Please design the disc that carries three swinging blades under a small mower. It turns at 2,500 rpm either way, and is braked to rest in 2 seconds, thousands of times.

Zero is the blades' plane, up positive, in mm. Above the disc, an aluminium hub 30 across seats at height 4, with a 9.9 pilot that reaches down to 1.6 and three M4 threads on a 22 circle. The blades hang on M4 shoulder screws in brass inserts, 5 across and 6 long, on radius 57 at 120°, 60° from the hub's screws; the inserts' lower faces lie at 1.2. Each blade weighs 2.5 g, centred on radius 62.

A fixed guard closes the space at height 13.5, with screw heads down to 11 at radius 26.5. Stay within radius 72. Expect stones and wet grass; 40,000 a year.

At 2,500 rpm each blade pulls outwards with 0.0025 × 0.062 × 262² = 11 N. That is little; the hard case is a blade striking a stone. PA6-GF30 is stiff and tough enough for it and moulds to shape in one shot.

The seats for hub and inserts leave a plate 2.8 mm thick. I stiffen it on top only: a rim 3.5 mm high at radius 66 mm and nine radial ribs, three of which run straight into the blade bosses. The underside stays flat, so grass finds little to cling to and the blades swing freely.

The bosses are 10 mm across at their tips and closed above the inserts, which keeps wet grass out of the threads from above. Their tops end 3.7 mm below the guard.

A 10 mm bore centres the disc on the pilot, and three 4.5 mm holes pass its screws. With the ribs and bosses on one side, a plain two-plate mould is enough.

The model, in CadQuery:

```python
"""Disc."""

import math
import cadquery as cq

M4_CLEAR = 4.5
DRAFT = 0.75
RIB_T = 1.8
BLADE_PIVOT = 57
BLADES = 3
SHOULDER_L = 1.2
DISC_R, DISC_Z, DISC_T, DISC_RIB, DISC_PCD, INSERT_D, INSERT_L = 66, SHOULDER_L, 2.8, 3.5, 22, 5, 6
DISC_HUB_D = 30
DISC_PILOT = 10


def tan(degrees):
    return math.tan(math.radians(degrees))


def polar(r, degrees):
    return r * math.cos(math.radians(degrees)), r * math.sin(math.radians(degrees))


def posts(d, root, tip, points, draft=DRAFT):
    """Bosses along z: d at the tip and drafted towards the root."""
    height = tip - root
    return (
        cq.Workplane("XY", origin=(0, 0, root))
        .pushPoints(points)
        .circle(d / 2 + height * tan(draft))
        .extrude(height, taper=draft)
    )


def rib(r0, r1, root, tip, thickness=RIB_T, draft=DRAFT):
    """A drafted rib along x from r0 to r1; thickness is that of its tip."""
    length, grow = r1 - r0, 2 * (tip - root) * tan(draft)
    return (
        cq.Workplane("XY", origin=((r0 + r1) / 2, 0, root))
        .rect(length + grow, thickness + grow)
        .workplane(offset=tip - root)
        .rect(length, thickness)
        .loft(ruled=True)
    )


def disc_screws():
    return [polar(DISC_PCD / 2, a) for a in range(60, 360, 120)]


def blade_pivots():
    return [polar(BLADE_PIVOT, k * 360 / BLADES) for k in range(BLADES)]


top = DISC_Z + DISC_T
disc = (
    cq.Workplane("XZ")
    .polyline([
        (DISC_PILOT / 2, DISC_Z),
        (DISC_R, DISC_Z),
        (DISC_R - 0.2, top + DISC_RIB),
        (DISC_R - 2.2, top + DISC_RIB),
        (DISC_R - 2.3, top),
        (DISC_PILOT / 2, top),
    ])
    .close()
    .revolve(360, (0, 0, 0), (0, 1, 0))
)

disc_rib = rib(DISC_HUB_D / 2 + 2, DISC_R - 1.5, top - 1, top + DISC_RIB - 0.5)
for a in range(0, 360, 40):
    disc = disc.union(disc_rib.rotate((0, 0, 0), (0, 0, 1), a))

disc = disc.union(posts(INSERT_D + 5, top - 1, DISC_Z + INSERT_L + 2.6, blade_pivots()))

underside = cq.Workplane("XY", origin=(0, 0, DISC_Z))
disc = disc.cut(underside.pushPoints(blade_pivots()).circle(INSERT_D / 2).extrude(INSERT_L + 1))
disc = disc.cut(underside.pushPoints(disc_screws()).circle(M4_CLEAR / 2).extrude(DISC_T))

result = disc
```
